Above a fixed 5 mm splash wall in an instrument's housing, a removable screen must keep spray from the pumps in front away from the electrics behind, and come out through the rear opening whenever a pump is changed. Heights are from the bench: the fixed wall ends at 536 mm, its top 6.5 mm thinned to a lip 2.4 mm thick on the dry side; tapped strips on the side walls, in front of the screen and reaching up to 600 mm, take M4 screws at 545 and 580 mm, 360 mm to either side of the middle; the housing's roof is at 669 mm, with inner corners of 32 mm radius, 784 mm between the side walls. The rear opening is 748 mm wide with corners of 15 mm radius, reaches up to 635 mm and lies 65 mm behind the screen; the pumps' leads behind the fixed wall's top reach 41 mm back from it; 120 a year.

Spray that runs down the screen must end up on the wet side. So the lower edge is rebated 6.5 mm high and 2.6 mm deep from the rear, which leaves a 2.4 mm lip that hangs in front of the fixed wall's lip. They overlap by 6 mm.

The sheet is 744 mm wide, 2 mm less than the opening on each side. At 128 mm tall it reaches from 530 to 658 mm, higher than the opening's top. It comes out by lifting it 7 mm off the lap, drawing it back 48 mm, past the leads, lowering it 36 mm, so that its corners clear the opening's round ones, and pulling it through. The 11 mm left under the roof allows that lift.

Those 11 mm also let spray over the screen, and above the strips another 20 mm is open at each side, so the screen alone doesn't fully shield the electrics. Before the housing is made, it therefore needs a rim, which is asked of its designer: 3 mm PP sheet, 30 mm wide, welded to the side walls and roof from the strips' tops upward, its rear face flush with theirs. It overlaps the screen by 10 mm at the sides and 19 mm at the top, and the screen still lifts behind it. The tube fittings in the roof end 5 mm in front of the screen, which leaves room for the rim.

The rim also closes the way over the screen by which fresh air from the rear cover reaches the pumps. Their brushed motors can light solvent vapour, so a fan near the floor clears the housing for a minute before they start. With the rim, the roof therefore needs an air inlet over the pumps, which is asked of the same designer: a 40 mm hole midway between the side walls, 80 mm in front of the screen, under a hood that keeps drips out. A smoke test must still show that the fan then clears the space round the pumps within that minute. The model below holds only the screen; the rim and the air inlet with its hood belong to the housing.

PP sheet of 5 mm bears solvent splashes and is thick enough for the rebate. Routing cuts outline, rebate and the four 4.5 mm screw holes. The screws sit low, where the strips are.

CAD program (CadQuery, mm):

```python
"""Pump guard, lying on its wet face; y points up, and the origin is the sheet's middle, 594 mm above the bench."""

import cadquery as cq

CLEAR_M4 = 4.5
EDGE_R = 5
WALL_T = 5
WALL_W = 744
GUARD_H, GUARD_Z = 128, 594  # the wall's upper part comes off alone, to change a pump
LAP_H, LAP_DEEP = 6.5, 2.6  # rebates: the guard's lip hangs on the wet side of the wall's
STRIP_SCREW_X = 360
GUARD_SCREW_Z = (545, 580)
GUARD_SCREWS = [(s * STRIP_SCREW_X, z) for s in (-1, 1) for z in GUARD_SCREW_Z]

guard = (
    cq.Workplane("XY")
    .box(WALL_W, GUARD_H, WALL_T, centered=(True, True, False))
    .edges("|Z")
    .fillet(EDGE_R)
)
screw_holes = (
    cq.Workplane("XY")
    .pushPoints([(x, z - GUARD_Z) for x, z in GUARD_SCREWS])
    .circle(CLEAR_M4 / 2)
    .extrude(WALL_T)
)
lap = (
    cq.Workplane("XY", origin=(0, -GUARD_H / 2, WALL_T - LAP_DEEP))
    .box(WALL_W, LAP_H, LAP_DEEP, centered=(True, False, False))
)

result = guard.cut(screw_holes).cut(lap)
```
